Design the white front cover of a robot's column, round a portrait display.

Datum: the floor and the column's upright middle axis. Below, a band ends 252 mm up; its outline is a 285 mm front arc, 60 mm corners, and sides 452 mm apart at the middle that lean in by 1.5°. A rear cover with the same outline, and a flat for a hatch at the same height, meets it at the middle plane with a 1 mm gap. The top cap lies 8.8 mm inside the outline, its rim 1,201 mm up.

The display's glass is 251 x 440 mm, centred 632 mm up, its front 237.5 mm from the axis. A flat pane of 293 x 478 mm is glued on over it. Above that, a sensor housing 70 mm wide reaches up to 907 mm, and a camera looks out through a 25 mm hole at 954 mm. Six tabs, glued inside the cover, are screwed to the column's frame 336, 990 and 1,183 mm up, so the cover itself takes no screws.

A hand may lean on it. 50 a year; tooling money is short.

At 948 mm high an injection mould is out of reach for 50 a year, so the cover is pressure formed from ABS in a hollow tool. The rear cover repeats the outline and the flat, so one tool forms both and only the openings and holes differ.

The pane needs a flat seat on a round front. A recess with its floor 243 mm from the axis cuts the 285 mm arc in a flat 298 mm wide, enough for the 293 mm pane. It is 486 mm high and runs out in ramps of 22°, which release from the tool. With a 3 mm wall its back is 2.5 mm ahead of the display's glass.

The router cuts a window of 262 x 450 mm, about 5 mm clear of the glass all round, with a notch 71 mm wide for the sensor housing and the camera's 25 mm hole. The top edge curls in with a 12 mm radius, which stiffens it and ends 0.9 mm from the cap.

The model, in CadQuery:

```python
"""Front shell. z = 0 is its lower edge, 253 mm above the floor; x = y = 0 is the column's middle axis, and the front faces -y."""

import math
import cadquery as cq

WIDTH, LENGTH, HEIGHT = 452, 570, 1201
NOSE_R = LENGTH / 2  # front and rear are arcs about the column's middle axis
CORNER_R = 60
SIDE_DRAFT = 1.5  # the flat sides lean in from the seam, for the forming tools
WALL = 3
SEAM = 1  # gap between covers
TOP_CURL = 12
CURL_END = 0.5  # a curl turns in by 45 degrees, and is trimmed this far past its radius
SHELL_Z = 253
DISPLAY_Z = 632
RECESS_Y, RECESS_H, RAMP, RAMP_ROOT = 243, 486, 22, 6  # floor's distance from the middle and its height; slope of its two ramps and their root radius
WINDOW_W, WINDOW_H, WINDOW_R = 262, 450, 6
NOTCH_W, NOTCH_TOP = 71, 907
EYE_Z = 954
EYE_D = 25


def slope(degrees):
    return math.tan(math.radians(degrees))


def plan(inset):
    """The robot's outline from above, drawn in by inset. The sides run on straight past the seam."""
    half, lean = WIDTH / 2 - inset, LENGTH * slope(SIDE_DRAFT)
    corners = [(half - lean, -LENGTH), (half + lean, LENGTH), (-half - lean, LENGTH), (-half + lean, -LENGTH)]
    return (
        cq.Sketch()
        .circle(NOSE_R - inset)
        .polygon([*corners, corners[0]], mode="i")
        .vertices()
        .fillet(CORNER_R - inset)
    )


def prism(inset, bottom, top):
    return cq.Workplane("XY", origin=(0, 0, bottom)).placeSketch(plan(inset)).extrude(top - bottom)


def skin(inset, height, top, run_on=45):
    """Solid body of a cover from z = 0 to height, and on into the scrap. The upper end curls in with the radius top."""
    knee = height - (CURL_END + top * math.sin(math.radians(45)) - (top - inset) * slope(22.5))
    return (
        prism(inset, -run_on, knee + run_on)
        .faces(">Z").edges().chamfer(run_on)
        .edges().filter(lambda e: abs(e.Center().z - knee) < 0.01).fillet(top - inset)
    )


def shell_skin(inset):
    """Body of an upper shell, with the flat recess between its two ramps."""
    middle, run = DISPLAY_Z - SHELL_Z, 60
    floor = RECESS_H / 2 + inset * slope(45 - RAMP / 2)
    mouth = floor + (run + inset) * slope(RAMP)
    recess = (
        cq.Workplane("YZ", origin=(-WIDTH / 2, -RECESS_Y, middle))
        .polyline([(inset, -floor), (inset, floor), (-run, mouth), (-run, -mouth)])
        .close()
        .extrude(WIDTH)
        .faces(">Y").edges("|X").fillet(RAMP_ROOT + inset)
    )
    body = skin(inset, HEIGHT - SHELL_Z, TOP_CURL).cut(recess)
    if inset:
        body = (
            body.edges()
            .filter(lambda e: e.geomType() == "ELLIPSE" and RECESS_H / 2 < abs(e.Center().z - middle) < RECESS_H / 2 + run)
            .fillet(2)  # the sheet fills the ramps' corners
        )
    return body


def half_cover(outside, inside, height, top):
    """The half toward -y, trimmed at both ends and at the seam; the curl's feather edge is broken."""
    half = (
        cq.Workplane("XY")
        .box(2 * WIDTH, LENGTH - SEAM / 2, height, centered=(True, False, False))
        .translate((0, -LENGTH, 0))
    )
    trim = top * (1 - math.sqrt(0.5)) + CURL_END + WALL * math.sqrt(2) - 0.35
    return outside.cut(inside).intersect(half).cut(prism(trim, height - 1, height + 1))


def display_window():
    """Openings in the half toward -y."""
    middle, notch_h = DISPLAY_Z - SHELL_Z, NOTCH_TOP - DISPLAY_Z
    window = (
        cq.Workplane("XZ", origin=(0, 0, middle))
        .rect(WINDOW_W, WINDOW_H)
        .extrude(LENGTH)
        .edges("|Y").fillet(WINDOW_R)
    )
    notch = (
        cq.Workplane("XZ", origin=(0, 0, middle + notch_h / 2))
        .rect(NOTCH_W, notch_h)
        .extrude(LENGTH)
        .edges("|Y").fillet(WINDOW_R)
    )
    return window.union(notch)


eye = cq.Workplane("XZ", origin=(0, 0, EYE_Z - SHELL_Z)).circle(EYE_D / 2).extrude(LENGTH)

result = (
    half_cover(shell_skin(0), shell_skin(WALL), HEIGHT - SHELL_Z, TOP_CURL)
    .cut(display_window())
    .cut(eye)
)
```
